In a grinder's two feed drives, this part carries the thrust of a ball nut into the carriage. Measured from the screw's axis:

- Nut: body 40 mm in diameter; its flange bears on an end face, with four M6 screws on a 51 mm circle at 45°.
- Carriage: flat iron face 50 mm from the axis, with four 9 mm clearance holes, 50 mm apart across the screw and 24 mm along it.
- Opposite the carriage, inductive limit sensors stand on the machine's casting, on the screw's centreline. Their faces lie 34 mm from the axis and sense steel up to 4 mm away. This part has to trip them.
- Thrust along the screw: 3.4 kN lasting, 10 kN for moments.
- Light oil and grease; 80 a year.

The nut must sit square to the carriage, or the screw binds. So I mill the bracket from a block of C45 and cut the carriage face and the nut's bore in one set-up. It is blackened against rust.

The block is 70 mm wide and 45 mm long. It ends 32 mm beyond the axis, which leaves 2 mm to the sensors: inside their 4 mm range, yet clear of them. That still leaves 12 mm of steel outside the 40 mm bore.

Four M8 threads, 16 mm deep, take the carriage's screws. There are 30 mm between that face and the bore, so the drilled holes end 10 mm short of it. At about 12 kN of preload each and a friction of 0.15, the screws hold 7 kN, twice the lasting thrust. A 10 kN peak could shift the joint within its hole clearance; that is its weak spot.

The model, in CadQuery:

```python
"""Nut bracket."""

import math
import cadquery as cq


def both(u, *vs):
    """A pattern that is symmetric about the middle: -u and +u at each v."""
    return [(side * u, v) for v in vs for side in (-1, 1)]


def corners(u, v):
    return both(u, -v, v)


def polar(r, angle):
    return r * math.cos(math.radians(angle)), r * math.sin(math.radians(angle))


def circle(d, n, start=0):
    return [polar(d / 2, start + 360 * k / n) for k in range(n)]


NUT_REACH = 50
NUT_D = 40
NUT_SCREWS = circle(51, 4, 45)
NUT_BRACKET_W = 70
NUT_BRACKET_L = 45
BORE_COVER = 32
NUT_BRACKET_SCREWS = corners(25, 12)
METRIC = {3: (0.5, 3.4, 5.5, 2.5), 4: (0.7, 4.5, 7, 3), 5: (0.8, 5.5, 8.5, 4), 6: (1, 6.6, 10, 5), 8: (1.25, 9, 13, 6),
          10: (1.5, 11, 16, 8), 12: (1.75, 13.5, 18, 10), 16: (2, 17.5, 24, 14)}


def tap_drill(m, pitch=None):
    return round(m - (pitch or METRIC[m][0]) + 0.01, 1)


def tapped(body, m, face, depth, at):
    """Blind threads, drilled three pitches deeper."""
    pitch = METRIC[m][0]
    return (
        body.faces(face).workplane(origin=(0, 0, 0))
        .pushPoints(at).hole(m, depth)
        .pushPoints(at).hole(tap_drill(m), depth + 3 * pitch)
    )


part = (
    cq.Workplane("XY")
    .box(NUT_BRACKET_W, NUT_REACH + BORE_COVER, NUT_BRACKET_L)
    .translate((0, (BORE_COVER - NUT_REACH) / 2, 0))
    .faces(">Z").workplane(origin=(0, 0, 0))
    .hole(NUT_D)
    .edges("%CIRCLE").chamfer(0.5)
)
part = tapped(part, 6, ">Z", 12, NUT_SCREWS)
part = tapped(part, 8, "<Y", 16, NUT_BRACKET_SCREWS)

result = part
```
